A 5.6 kg battery lies in a vehicle's tub behind a screwed steel hatch. Between the hatch's inner face and the battery's end there are 6 mm. The battery must not rattle there on rough paving, and splash water must not creep in round the hatch.

The hatch covers an opening in 3 mm plate, 132 mm wide and 109 high, with its lower edge on the tub's floor. Its upper corners have a radius of 3 mm. From its top edge a tooth 8 mm wide hangs down 6 mm, centred 30 mm left of the middle. The battery's end is 130 mm wide and 108 high, with corners of radius 8, a groove 12 x 6 mm for the tooth and a hand grip 90 mm wide and 28 high that starts 54 mm above the floor. The hatch has four M4 screws and is opened in the field, so closing it must not take much force. One per vehicle, 100 a year.

Rattle and splash can be dealt with by one soft piece. Foam 8 mm thick in a gap of 6 is squeezed by a quarter and keeps pressing the battery home.

The outline follows the opening and is 0.5 mm larger all round, with a notch for the tooth, so the edge seals against the plate.

A full sheet would press on the battery's end, less its grip and groove, over some 11,400 mm². I cut out the middle, 112 x 85 mm, and leave a rim about 10 mm wide at the sides and bottom and 14 at the top. About 4,400 mm² of it bears on the battery, so the hatch closes with roughly two fifths of the force. The rim is still 8.5 mm wide under the tooth.

The frame is laser cut from sheet, which needs no tool. The foam must be soft and closed-cell, since open-cell foam soaks up splash water and lets it through. EPDM will do; neoprene must not go under the laser, where it gives off hydrogen chloride.

The part in FreeCAD (millimetres):

```python
"""Hatch pad, uncompressed, at its place in the vehicle: X is forward, Y left, Z up.
The hatch's inner face lies at x = -350, the tub's floor at z = 127 and the opening's middle at y = 0."""

import math
import FreeCAD as App
import Part
from FreeCAD import Vector

TUB_T = 2
TUB_Z = 125
TUB_REAR = -350
TUB_FLOOR = TUB_Z + TUB_T
BATTERY_W = 130
BATTERY_H = 108
BATTERY_PLAY = 1
MOUTH_Y, MOUTH_TOP, TOOTH_Y, TOOTH_W, TOOTH_H = BATTERY_W / 2 + BATTERY_PLAY, TUB_FLOOR + BATTERY_H + BATTERY_PLAY, 30, 8, 6  # the tooth admits the battery one way only


def outline(corners):
    """A flat face through corners (x, y, z); a fourth number rounds that corner."""
    points = [Vector(*c[:3]) for c in corners]
    bends = []
    for i, c in enumerate(corners):
        p = points[i]
        if len(c) == 3:
            bends.append([p])
            continue
        radius = c[3]
        u = (points[i - 1] - p).normalize()
        v = (points[(i + 1) % len(points)] - p).normalize()
        half_angle = u.getAngle(v) / 2
        setback = radius / math.tan(half_angle)
        middle = p + (u + v).normalize() * (radius / math.sin(half_angle) - radius)
        bends.append([p + u * setback, middle, p + v * setback])
    edges = []
    for i, bend in enumerate(bends):
        edges.append(Part.LineSegment(bends[i - 1][-1], bend[0]).toShape())
        if len(bend) == 3:
            edges.append(Part.Arc(*bend).toShape())
    return Part.Face(Part.Wire(edges))


def both(half):
    """A symmetric outline from its one half."""
    return [*half, *[(-c[0], *c[1:]) for c in reversed(half)]]


def slab(x, corners, amount):
    """Corners (y, z) or (y, z, radius) of a sketch across the vehicle at x, extruded forward."""
    return outline([(x, *c) for c in corners]).extrude(Vector(amount, 0, 0))


def battery_mouth(grown=0, low=TUB_FLOOR):
    """The opening that the battery slides through, grown by so much at the sides, at the top and round the tooth; low is its lower edge."""
    side, top, left, right = MOUTH_Y + grown, MOUTH_TOP + grown, TOOTH_Y + TOOTH_W / 2 - grown, TOOTH_Y - TOOTH_W / 2 + grown
    return [(side, low), (side, top, 3), (left, top), (left, top - TOOTH_H, 1), (right, top - TOOTH_H, 1), (right, top), (-side, top, 3), (-side, low)]


pad = slab(TUB_REAR, battery_mouth(0.5, TUB_FLOOR - 0.5), 8)
pad = pad.cut(slab(TUB_REAR, both([(MOUTH_Y - 10, TUB_FLOOR + 10, 6), (MOUTH_Y - 10, MOUTH_TOP - 14, 6)]), 8))

result = pad
Part.show(result)
```
